In a robot joint, this piece carries the reducer's turning output into the next link. Take z = 0 at the reducer's output face, with the link toward -z.
- Reducer output ring: 75.97 mm across, twelve M5 threads 10 deep on a 57 mm circle, one 5 degrees off pitch. The fixed case starts at z = 3.
- Joint housing round it: bore 107, ending at z = 0. It does not turn.
- Link: its end face is at z = -0.5, bore 96 and 13.5 deep, outside 106. Twelve radial M4 screws enter 5.75 from that face, one 5 degrees off pitch.
- A cable tube, 20 outside and 17 inside, is bonded in on the axis and runs toward +z. Leads pass through it.
- Peak torque 217 N m, in both directions, with bending of the same order.
- The joint must be separable from the link with hand tools.
- 900 a year.

Everything here is round, so the flange is turned, then drilled. 7075-T6 suits a small piece whose threads and 7 mm web carry the joint's whole torque.

A 2 mm rim, bored 76 mm, centres it on the output ring and stays 1 mm clear of the fixed case. Twelve M5 screws pass through the web. At 217 N m they must hold 217 / 0.0285 = 7.6 kN by friction, 0.63 kN each. Their heads lie in a dish 5.5 mm deep, so they do not stand out of the end.

On the link side is a spigot of 95.97 mm, 12 mm long, with a collar of 104 mm that stops on the link's end. Its ring is 13.5 mm thick, enough for blind M4 threads 9 mm deep.

The tube's socket ends on a 1 mm lip with a 17 mm bore, which sets its depth.

CAD program (CadQuery, mm):

```python
"""Large output flange. The reducer's output face, z = 0 in the brief, lies at z = -73 here; the link is toward -z in both."""

import math
import cadquery as cq

SEAM_GAP = 0.5
end, neck_l, spigot = 73, 11.5, 48
seam_m, seam_n = 4, 12
gear_flange = 53
out_r, out_circle, out_m, out_web = 38, 28.5, 5, 7
tube, tube_wall = 10, 1.5
LEAD_IN = 0.5
PILOT = 2
SLIDE = 0.015
BOND = 0.025
OFF_PITCH = 5  # one screw of each circle stands so many degrees off its pitch, so that the pieces go together in one way only
OUT_N = 12
neck_z = -end - SEAM_GAP
spigot_l = neck_l + 0.5
seam_thread = 2 * seam_m + 1
PITCH = {4: 0.7}
CORE = {4: 3.3}
CLEAR = {5: 5.5}


def polar(radius, angle):
    return radius * math.cos(math.radians(angle)), radius * math.sin(math.radians(angle))


def keyed_angles(count, start):
    return [start + 360 * k / count + OFF_PITCH * (k == 0) for k in range(count)]


spigot_r, face, outer, dish = spigot - SLIDE, -end, neck_z - spigot_l, out_circle + out_m + 1
collar, web, socket = gear_flange - 1, -end - out_web, tube + BOND

flange = (
    cq.Workplane("XZ")
    .polyline([
        (tube - tube_wall, web), (dish, web), (dish, outer),
        (spigot_r - LEAD_IN, outer), (spigot_r, outer + LEAD_IN), (spigot_r, neck_z), (collar, neck_z),
        (collar, face + PILOT), (out_r + LEAD_IN, face + PILOT), (out_r, face + PILOT - LEAD_IN), (out_r, face),
        (socket + LEAD_IN, face), (socket, face - LEAD_IN), (socket, web + 1), (tube - tube_wall, web + 1),
    ])
    .close()
    .revolve(360, (0, 0, 0), (0, 1, 0))
)

output_holes = (
    cq.Workplane("XY", origin=(0, 0, face))
    .pushPoints([polar(out_circle, a) for a in keyed_angles(OUT_N, 0)])
    .circle(CLEAR[out_m] / 2)
    .extrude(-out_web)
)
flange = flange.cut(output_holes)

# The radial screws of the seam: tapped holes, with the core drilled three pitches deeper.
thread = (
    cq.Workplane("YZ", origin=(spigot, 0, neck_z - neck_l / 2))
    .circle(seam_m / 2)
    .extrude(-seam_thread)
    .faces("<X")
    .workplane()
    .circle(CORE[seam_m] / 2)
    .extrude(3 * PITCH[seam_m])
)
for angle in keyed_angles(seam_n, 180 / seam_n):
    flange = flange.cut(thread.rotate((0, 0, 0), (0, 0, 1), angle))

result = flange
```
